The lower half of a tripod hub, which guides a cranked column and holds three legs. Datum: column axis at the parting plane, z = 0, x along the crank shaft.
- Column: 19 mm diameter, with grooves 3.4 mm wide at ±x, their floors 6.2 mm from the axis. It must slide without turning. A 3 mm cross pin, 18 mm long, runs from groove to groove and must stop it at z = −9.5 with 490 N.
- Guide tube: 23 mm outside, top end at z = −9.5, held firmly. A 3 mm hole in its +x side, at z = −17, takes a pin 4 mm long.
- Legs: M5 pivots at z = 0, radius 27 mm, at −30°, 90° and 210°, with 8 mm hexagon heads and nuts that reach at most 9.75 mm from the leg's middle. They arrive already tightened and slide in and down at 22°. Hinges are 14 mm wide.
- Pinion 12.2 × 7.4 mm at y = 13.5, 5 mm shaft toward +x, thrust washer at x = 31.1; lock bolt M5 toward −y, nut at y = −16.5 to −21.2, shoe 8.6 × 7.6 mm.
- Upper half: closes on z = 0, held by four 2.9 × 9.5 mm tapping screws from below, at radius 17 mm and at 27°, 153°, 210° and 330°.
- Knock: 20 N across a leg, 930 mm out.
- 50,000 a year.

The column sets the middle of this part. A ring with a 19.3 mm bore guides it between z = −4.3 and −9.5, and two lugs, 3.1 mm wide, run in its grooves. Their pointed tops lead the column in. The same lugs are the upper stop: 245 N each on a root of 3.1 × 5.2 mm is about 15 MPa in shear.

Below the ring a 13.5 mm deep socket takes the guide tube. Its deepest 6 mm are straight and 0.1 mm tight; the rest is drafted. A 3 mm hole from one side takes a pin, which stays clear of the column.

The leg bolts arrive tightened, so each hexagon seat has a 22° ramp down which head and nut slide. Gusseted ears take the sideways knock.

All other seats open to z = 0, so PA6-GF30 can be injection moulded with a straight pull and one slide. Four 3.2 mm screw holes are sunk from below, leaving 3 mm under each head.

CAD program (FreeCAD, mm):

```python
"""Hub base."""

import math

import FreeCAD as App
import Part
from FreeCAD import Vector

DRAFT = 0.6
SEAT = 6
PIN_FIT = 0.015  # a side, as fitted: the guide tube's spring pin closes to the size of its hole
PIVOT_R = 27
SPLAY = 22
LEG_ANGLES, HUB_ANGLE = (0, 120, 240), 30
BARREL_D, EAR_R, FORK_IN, FORK_OUT, RIB_H, RIB_OUT = 30, 11.5, 7.2, 11.4, 1.8, 12.5
GUSSET, GUSSET_CORE = ((8, 3.7), (13, 3.7), (20, FORK_IN)), (13.2, 8.2)  # thickens each ear toward its root, which is cored from the seam
SOCKET_D, SOCKET_END = 27.5, -23
SOCKET_PIN_Z = -17
SOCKET_PIN_R = 14.2
RING_TOP, RING_END = -4.3, -9.5  # the ring that guides the column
SCREW_R = 17
SCREW_ANGLES = (27, 153, 210, 330)
BOSS_D = 7.2
SCREW_SEAT = 3
FORKS = [angle - HUB_ANGLE for angle in LEG_ANGLES]
SCREW_PLACES = [
    (SCREW_R * math.cos(math.radians(angle)), SCREW_R * math.sin(math.radians(angle)))
    for angle in SCREW_ANGLES
]
GEARBOX_R, POCKET_R, POCKET_BACK, BEARING_R = 7.5, 6.4, -5.8, 6.2
KNOB_BOSS_R, KNOB_BOSS_END, NUT_Y = 6.8, -24, -16.5
BOLT_D = 5
HEX_AF = 8
HEAD_H = 3.5
NUT_H = 4.7
WASHER_T = 1
PIVOT_L = 16
PIVOT_ROOM = 0.5
PIVOT_END = (PIVOT_L + HEAD_H) / 2
GUIDE_D = 23
COLUMN_BORE = 19.3
GROOVE_W = 3.4
GROOVE_FLOOR = 6.2
PIN_D = 3
SCREW_HOLE = 3.2
MODULE = 1
TEETH = 10
SHIFT = 0.15
RACK_LINE = 8.35
PITCH_R = MODULE * TEETH / 2
SHAFT_Y = RACK_LINE + PITCH_R + SHIFT * MODULE
PINION_W = 7.4
THRUST_L = 1.5
SHAFT_D = 5
CRANK_IN = 35
DRAG_SPRING_H = 1.9  # room on the shaft, between two thrust washers, for the disc springs that brake the crank
BEARING_END = CRANK_IN - 2 * WASHER_T - DRAG_SPRING_H
SHOE_W = 8.6
SHOE_H = 7.6
SHOE_POCKET_END = 14.8

ORIGIN = Vector(0, 0, 0)
X, Y, Z = Vector(1, 0, 0), Vector(0, 1, 0), Vector(0, 0, 1)


def prism(points, direction):
    """A polygon extruded along a vector."""
    return Part.Face(Part.makePolygon([*points, points[0]])).extrude(direction)


def hex_prism(across_flats, x, y, length, first_angle):
    """A hexagonal prism along +y, with its first corner at an angle from +x."""
    r = across_flats / 2 / math.cos(math.radians(30))
    angles = [math.radians(first_angle + 60 * i) for i in range(6)]
    return prism([Vector(x + r * math.cos(a), y, r * math.sin(a)) for a in angles], Y * length)


def socket(d, depth, draft=DRAFT):
    """The room for a tube's end, from its floor at z = 0 upward: a straight seat, then draft."""
    end_r = d / 2 + (depth - SEAT) * math.tan(math.radians(draft))
    points = [(0, 0), (d / 2, 0), (d / 2, SEAT), (end_r, depth), (0, depth), (0, 0)]
    profile = Part.Face(Part.makePolygon([Vector(x, 0, z) for x, z in points]))
    return profile.revolve(ORIGIN, Z, 360)


def socket_outline(inset, z):
    """The socket's outside with the land for its pin, drawn in by the draft."""
    land = SOCKET_PIN_R + 0.1 - inset
    r = SOCKET_D / 2 - inset
    side = PIN_D - inset
    x = math.sqrt(r**2 - side**2)
    start, end = Vector(x, side, z), Vector(x, -side, z)
    corner_1, corner_2 = Vector(land, -side, z), Vector(land, side, z)
    return Part.Wire([
        Part.Arc(start, Vector(-r, 0, z), end).toShape(),
        Part.LineSegment(end, corner_1).toShape(),
        Part.LineSegment(corner_1, corner_2).toShape(),
        Part.LineSegment(corner_2, start).toShape(),
    ])


def on_forks(part):
    """One copy of a part for each leg."""
    first, second, third = [part.rotated(ORIGIN, Z, angle) for angle in FORKS]
    return first.multiFuse([second, third])


def fork_half():
    """Two ears for one leg, along +x, from the seam upward."""
    tip, top = Vector(PIVOT_R + EAR_R, 0, 0), Vector(PIVOT_R, 0, EAR_R)
    middle = Vector(PIVOT_R + EAR_R * math.sqrt(0.5), 0, EAR_R * math.sqrt(0.5))
    back = Vector(0, 0, EAR_R)
    profile = Part.Face(Part.Wire([
        Part.LineSegment(ORIGIN, tip).toShape(),
        Part.Arc(tip, middle, top).toShape(),
        Part.LineSegment(top, back).toShape(),
        Part.LineSegment(back, ORIGIN).toShape(),
    ])).extrude(Y * RIB_OUT)

    # Leaning extrusions give the inner and outer faces their draft
    height = EAR_R + 1
    lean = height * math.tan(math.radians(DRAFT))
    (x1, y1), (x2, y2) = GUSSET[1:]
    shift = lean * math.tan(math.atan2(y2 - y1, x2 - x1) / 2)
    inner = prism(
        [
            Vector(x, y, 0)
            for x, y in (*GUSSET, (2 * PIVOT_R, FORK_IN), (2 * PIVOT_R, FORK_OUT + 1), (8, FORK_OUT + 1))
        ],
        Vector(-shift, lean, height),
    )
    outer = prism(
        [Vector(x, y, 0) for x, y in ((8, 0), (2 * PIVOT_R, 0), (2 * PIVOT_R, FORK_OUT), (8, FORK_OUT))],
        Vector(0, -lean, height),
    )
    ear = inner.common(outer).common(profile).Solids[0]
    curved = [edge for edge in ear.Edges if not isinstance(edge.Curve, (Part.Line, Part.LineSegment))]
    ear = ear.makeFillet(0.8, [max(curved, key=lambda edge: edge.CenterOfMass.y)])

    rib = prism(
        [
            Vector(8, FORK_OUT - 1, 0),
            Vector(PIVOT_R + 9, FORK_OUT - 1, 0),
            Vector(PIVOT_R + 3, RIB_OUT, 0),
            Vector(8, RIB_OUT, 0),
        ],
        Z * RIB_H,
    )
    ear = ear.fuse(rib)
    return ear.fuse(ear.mirror(ORIGIN, Y))


def hub_seats():
    """The room for pivot pins, pinion, shaft, shoe, bolt and nut, all of which lie in the seam."""
    pivot_end = PIVOT_END + PIVOT_ROOM
    pivot = hex_prism(HEX_AF - 0.04, PIVOT_R, -pivot_end, 2 * pivot_end, 0)

    bottom_back, bottom = Vector(POCKET_BACK, 0, -POCKET_R), Vector(POCKET_BACK, SHAFT_Y, -POCKET_R)
    top_back, top = Vector(POCKET_BACK, 0, POCKET_R), Vector(POCKET_BACK, SHAFT_Y, POCKET_R)
    pinion = Part.Face(Part.Wire([
        Part.LineSegment(bottom_back, bottom).toShape(),
        Part.Arc(bottom, Vector(POCKET_BACK, SHAFT_Y + POCKET_R, 0), top).toShape(),
        Part.LineSegment(top, top_back).toShape(),
        Part.LineSegment(top_back, bottom_back).toShape(),
    ])).extrude(X * (PINION_W / 2 + THRUST_L - POCKET_BACK))

    shaft = Part.makeCylinder(SHAFT_D / 2 + 0.1, BEARING_END, Vector(0, SHAFT_Y, 0), X)
    shoe_w, shoe_h = SHOE_W + 0.4, SHOE_H + 0.4
    shoe = Part.makeBox(
        shoe_w, SHOE_POCKET_END, shoe_h, Vector(-shoe_w / 2, -SHOE_POCKET_END, -shoe_h / 2)
    )
    bolt = Part.makeCylinder(BOLT_D / 2 + 0.25, -KNOB_BOSS_END, ORIGIN, -Y)
    nut = hex_prism(HEX_AF + 0.16, 0, NUT_Y - NUT_H, NUT_H + 0.15, 30)
    return on_forks(pivot).multiFuse([pinion, shaft, shoe, bolt, nut])


def pin_ramps():
    """In the base, the head and the nut of each pivot slide down a ramp into their seats."""
    floor = HEX_AF / 2 - 0.02
    corner = floor * math.tan(math.radians(30))
    end = PIVOT_END + PIVOT_ROOM
    ramp = prism(
        [
            Vector(PIVOT_R + corner, -end, 0),
            Vector(PIVOT_R + corner, -end, -floor),
            Vector(PIVOT_R + corner + floor / math.tan(math.radians(SPLAY)), -end, 0),
        ],
        Y * (2 * end),
    )
    return on_forks(ramp)


def hub_half(boss_h):
    """What top and base have in common, from the seam upward."""
    slope = math.tan(math.radians(DRAFT))
    gearbox = Part.makeCylinder(GEARBOX_R, 2 * (FORK_OUT - 2), Vector(2 - FORK_OUT, SHAFT_Y, 0), X)
    bearing = Part.makeCylinder(BEARING_R, BEARING_END, Vector(0, SHAFT_Y, 0), X)
    knob_boss = Part.makeCylinder(KNOB_BOSS_R, -KNOB_BOSS_END, ORIGIN, -Y)
    above_seam = Part.makeBox(100, 100, EAR_R, Vector(-50, -50, 0))
    barrel = Part.makeCone(BARREL_D / 2, BARREL_D / 2 - EAR_R * slope, EAR_R)
    bosses = [
        Part.makeCone(BOSS_D / 2, BOSS_D / 2 - boss_h * slope, boss_h, Vector(x, y, 0))
        for x, y in SCREW_PLACES
    ]
    core = Part.makeCone(1.3, 1.15, EAR_R - 3, Vector(*GUSSET_CORE, 0))
    cores = core.fuse(core.mirror(ORIGIN, Y))
    return (
        gearbox.fuse(bearing)
        .fuse(knob_boss)
        .common(above_seam)
        .fuse(barrel)
        .fuse(on_forks(fork_half()))
        .multiFuse(bosses)
        .removeSplitter()
        .cut(hub_seats())
        .cut(on_forks(cores))
    )


base = hub_half(SCREW_SEAT).mirror(ORIGIN, Z).cut(pin_ramps())

socket_h = -EAR_R - SOCKET_END
socket_body = Part.makeLoft(
    [
        socket_outline(0, -EAR_R),
        socket_outline(socket_h * math.tan(math.radians(2 * DRAFT)), SOCKET_END),
    ],
    True,
)
base = base.fuse(socket_body)
base = base.cut(Part.makeCylinder(GUIDE_D / 2, -RING_TOP, Vector(0, 0, RING_TOP)))
base = base.cut(
    socket(GUIDE_D - 0.1, RING_END - SOCKET_END, 2 * DRAFT)
    .rotated(ORIGIN, X, 180)
    .translated(Vector(0, 0, RING_END))
)

# Two lugs run in the column's grooves, and their pointed tops lead it in
lug_end = GUIDE_D / 2 + 0.2
lugs = prism(
    [
        Vector(-lug_end, 0.15 - GROOVE_W / 2, RING_TOP),
        Vector(-lug_end, GROOVE_W / 2 - 0.15, RING_TOP),
        Vector(-lug_end, 0.4, RING_TOP + 2),
        Vector(-lug_end, -0.4, RING_TOP + 2),
    ],
    X * (2 * lug_end),
)
lug_x = GROOVE_FLOOR + 0.3 + 5 / 2
groove_w = GROOVE_W - 0.3
grooves = [
    Part.makeBox(5, groove_w, -RING_END, Vector(x - 5 / 2, -groove_w / 2, RING_END))
    for x in (lug_x, -lug_x)
]
bore = Part.makeCylinder(COLUMN_BORE / 2, -RING_END, Vector(0, 0, RING_END))
for groove in grooves:
    bore = bore.cut(groove)
base = base.fuse(lugs).cut(bore)

for x, y in SCREW_PLACES:
    screw_hole = Part.makeCylinder(SCREW_HOLE / 2, SCREW_SEAT, Vector(x, y, -SCREW_SEAT))
    head_room = Part.makeCone(3.05, 2.9, EAR_R - SCREW_SEAT, Vector(x, y, -EAR_R))
    base = base.cut(screw_hole).cut(head_room)

socket_pin = Part.makeCylinder(PIN_D / 2 - PIN_FIT, SOCKET_D, Vector(0, 0, SOCKET_PIN_Z), X)
base = base.cut(socket_pin)

result = base.removeSplitter()
Part.show(result)
```
